- It winds in the cord of a toy's stretching arm.
- Datum: the spool's axis, and the middle of the cord's track along it.
- It turns on a plastic post, 5.3 mm across at -4. It rests there on a ring, 9.2 to 12 mm across, at -4.3. The other side is held at +5.3.
- Cord: 1 mm braid that leaves 7.5 mm from the axis. It runs out 75 mm, and its fixed end must never slip.
- Drive: a flat spiral spring, 5 mm wide, giving 10 to 14 N mm. Its inner end is held by the post. Its outer end is a return hook that drops in from the + side, folds over a 0.8 mm wall centred 6.3 mm from the axis, and runs back 22° outside it.
- A pressed cover closes the spring in: its plug is 11.9 mm across, from +2.5 to +4, under a 1 mm head.
- Abuse: 67 N on the run-out cord.
- 100,000 a year.

I put the spring inside the spool, so both share one width. The piece is a cup of acetal, which runs on the plastic post without grease. The cord's track is 14 mm across, which puts the cord's centre at 7.5 mm, and 75 mm of cord is 1.6 turns. Flanges of 17 mm stand 1.5 mm over the track, more than the cord's thickness.

The cup is 11.8 mm inside, a light press for the cover, and leaves 5.2 mm for the 5 mm spring. A slot and a recess under the cord thin the wall to 0.8 mm where the hook folds over it, so the hook drops straight in.

The cord is looped round the track and its tail is knotted behind a notch in one flange, which stops the loop from slipping round. If the 1.3 mm floor alone took the 67 N on the post, it would see about 10 MPa.

The core forms the cup, and two slides form the track.

The part in OpenSCAD (millimetres):

```openscad
// Spool. A cup for the spiral spring; the cord winds between its two flanges, and z = 0 is the middle of that track.

$fn = 96;
eps = 0.01;

RUN = 0.15;
LEAD_IN = 0.3;
CORD_D = 1;
SPOOL_R = 7;
SPOOL_IN_R = 5.9;
SPOOL_FLANGE_R = 8.5;
SPOOL_W = 5.4;
SPOOL_T = 1.3;
POST_R = 2.6;
HOOK_SLOT = 1;
// the spring's outer end folds round the cup's wall and runs back so many degrees
HOOK_WALL = 0.8;
HOOK_R = 0.6;
HOOK_TAIL = 22;
STRIP_T = 0.12;

half = SPOOL_W / 2;
bore = POST_R + RUN + 0.05;
top = SPOOL_W / 2 + SPOOL_T;
ledge = SPOOL_IN_R + HOOK_WALL;
nose = -sqrt(pow(HOOK_R - STRIP_T / 2, 2) - pow(HOOK_WALL / 2, 2));

// A box between pairs of coordinates.
module block(x, y, z) {
    translate([min(x), min(y), min(z)])
        cube([abs(x[1] - x[0]), abs(y[1] - y[0]), abs(z[1] - z[0])]);
}

// A piece of a ring about z, between two angles.
module sector(r0, r1, z0, z1, start, end) {
    rotate([0, 0, start])
        rotate_extrude(angle = end - start)
            translate([r0, z0])
                square([r1 - r0, z1 - z0]);
}

module spool() {
    difference() {
        rotate_extrude()
            polygon([
                [bore, -top],
                [SPOOL_FLANGE_R, -top],
                [SPOOL_FLANGE_R, -half - 0.2],
                [SPOOL_R, -half],
                [SPOOL_R, half],
                [SPOOL_FLANGE_R, half + 0.2],
                [SPOOL_FLANGE_R, top],
                [SPOOL_IN_R + LEAD_IN, top],
                [SPOOL_IN_R, top - LEAD_IN],
                [SPOOL_IN_R, half],
                [SPOOL_IN_R - 0.05, -half],
                [bore, -half]
            ]);

        // The spring's hook drops in from above: through a slot, round the wall's end, and into a recess under the cord
        block([SPOOL_IN_R - 1, ledge + 0.8], [nose - HOOK_SLOT, nose], [-half + 0.01, top + eps]);
        sector(ledge, ledge + 0.9, -half + 0.01, top + eps, -8, HOOK_TAIL + 4);

        // The tail of the cord's loop is knotted behind this notch, so that the loop can't slip round
        block([-CORD_D * 0.55, CORD_D * 0.55], [-SPOOL_R - 0.1, -SPOOL_FLANGE_R - 1], [-top - eps, 0]);
    }
}

spool();
```
